A small survey boat noses up to quay walls, and its bow edge needs protection. 300 are needed a year.

- The edge is a flat flange 8 mm thick, running round the bow. Datum: the centre line, at the bumper's aft ends.
- Each half of the flange's edge follows straight lines through (-106, 211), (89, 150) and (235, 0) mm, forward and sideways. The second corner is rounded to R400, the bow's tip to R60.
- Stay within 8 mm of the edge on both faces; the hull and deck walls rise beyond.
- At the aft ends it meets a fender 14 mm high that stands 5 mm off the edge.
- It must take the laden boat, 19 kg and 30 kg of payload, touching at 0.5 m/s.
- It lives in sun, salt water and frost, and stays on for the boat's life.

The bump carries ½ × 49 × 0.5² = 6.1 J. Stopped over 6 mm, that is a mean force of about 1000 N, so the nose needs real depth: it stands 12 mm off the flange and is 24 mm high, with a round front.

EPDM stands up to sun, ozone and salt water. The piece is pressed between two mould halves, round a slide that forms the slot and draws out aft.

The slot is 8.2 mm high, leaving 0.1 mm a face for adhesive, and 0.3 mm deeper than the edge. Its lips reach 7 mm over the flange, inside the 8 mm allowed, and are 7.9 mm thick at full height.

For the first 20 mm the section is slimmer, 8 mm out and 20 mm high, which softens the step from the fender. It swells to full size over the next 16 mm.

The part in build123d (millimetres):

```python
"""Bow bumper, placed as on the boat: x forward, y to port, z up. The brief's datum is at x = 826; the flange lies from z = 171 to 179."""

from build123d import *

GLUE = 0.1  # bond line
HULL_WALL = 3
LINER_WALL = 2
DECK_WALL = 3
SEAM_Z = 171  # underside of the hull's flange
LINER_Z = SEAM_Z + HULL_WALL  # underside of the inner skin's flange
DECK_Z = LINER_Z + LINER_WALL  # underside of the deck's flange
FLANGE_TOP = DECK_Z + DECK_WALL
FLANGE_PLAN = [(25, 200, 25), (98, 270, 40), (325, 270, 120), (445, 219, 200), (720, 211, 600), (915, 150, 400), (1061, 0, 60)]  # x, half beam, radius
DECK_LINES = [
    (33, 0, 168, (70, 168), (100, 168), (140, 168), (170, 168), 180),
    (38, 5, 190, (72, 190), (100, 190), (144, 189), (180, 185), 188),
    (53, 6, 204, (76, 204), (102, 204), (150, 202), (200, 187), 208),
    (81, 7, 257, (88, 257), (116, 209), (152, 206), (228, 187), 236),
    (112, 16, 257, (104, 257), (128, 211), (154, 207), (252, 187), 260),
    (150, 14, 257, (108, 257), (130, 211), (155, 207), (254, 187), 262),
    (186, 14, 257, (135, 257), (148, 211), (161, 207), (254, 187), 262),
    (320, 30, 257, (135, 257), (148, 211), (161, 207), (253, 187), 261),
    (440, 45, 257, (135, 257), (145, 218), (157, 213), (205, 187), 213),
    (560, 30, 257, (134, 257), (141, 230), (151, 221), (201, 187), 209),
    (624, 24, 257, (98, 257), (122, 238), (137, 225), (199, 187), 207),
    (690, 30, 252, (78, 249), (106, 235), (128, 225), (195, 187), 203),
    (762, 12, 246, (62, 245), (88, 229), (118, 220), (180, 187), 188),
    (780, 12, 233, (54, 232), (84, 226), (114, 217), (175, 187), 183),
    (860, 40, 224, (40, 222), (68, 217), (98, 208), (147, 187), 155),
    (925, 35, 213, (28, 212), (50, 208), (74, 201), (116, 187), 124),
    (980, 25, 200, (17, 199), (32, 197), (47, 194), (66, 186), 74),
    (1014, 8, 190, (7, 190), (13, 189), (19, 188), (28, 185), 36),
    (1023, 0, 168, (5, 168), (10, 168), (15, 168), (21, 168), 29),
]
BAY_Z = DECK_LINES[3][2]
BUMPER_OUT, BUMPER_LAP, BUMPER_H = 12, 7, 24
BUMPER_X = 826
BUMPER_TAIL, BUMPER_RAMP = (8, 20), (846, 862)  # its slimmer ends: stand-off and height, and where they swell to the full section


def polygon(corners, grow=0):
    """A face from its corners (x, y) or (x, y, radius)."""
    face = Face(Wire.make_polygon([c[:2] for c in corners]))
    face = face if face.normal_at().Z > 0 else Face(Wire.make_polygon([c[:2] for c in corners[::-1]]))
    for x, y, r in (c for c in corners if len(c) > 2 and c[2]):
        face = face.fillet_2d(r, [face.vertices().sort_by_distance((x, y, 0))[0]])
    return Face(face.outer_wire().offset_2d(grow)) if grow else face


def outline(half, grow=0):
    """A face that is symmetric about the x axis, from the corners (x, y, radius) of one half."""
    return polygon([(x, -y, r) for x, y, r in half] + [c for c in half[::-1] if c[1]], grow)


def prism(face, z0, z1):
    return Solid.extrude(Pos(0, 0, z0) * face, (0, 0, z1 - z0))


def nosed(out, height):
    """A round-nosed slab about the three flanges."""
    middle = (SEAM_Z + FLANGE_TOP) / 2
    with BuildPart(mode=Mode.PRIVATE) as slab:
        add(prism(outline(FLANGE_PLAN, out), middle - height / 2, middle + height / 2))
        fillet([e for e in slab.edges() if abs(e.center().Z - middle) > 1], height / 2 - 1)
    return slab.part


def rail(slab, lap, keep):
    """The slab's rim as a channel over the flanges, aft or forward of the bumper's ends."""
    with BuildPart(mode=Mode.PRIVATE) as channel:
        add(slab)
        add([prism(outline(FLANGE_PLAN, -lap), 0, BAY_Z), prism(outline(FLANGE_PLAN, 3 * GLUE), SEAM_Z - GLUE, FLANGE_TOP + GLUE)], mode=Mode.SUBTRACT)
        split(bisect_by=Plane.YZ.offset(BUMPER_X), keep=keep)
    return channel.part


start, end = (Plane.YZ.offset(x) for x in BUMPER_RAMP)
tails, nose = nosed(*BUMPER_TAIL).split(start, Keep.BOTTOM), nosed(BUMPER_OUT, BUMPER_H).split(end, Keep.TOP)
with BuildPart() as slab:
    loft([tails.faces().sort_by(Axis.X)[-1], nose.faces().sort_by(Axis.X)[0]])
    add([tails, nose])

result = rail(slab.part, BUMPER_LAP, Keep.TOP)
```
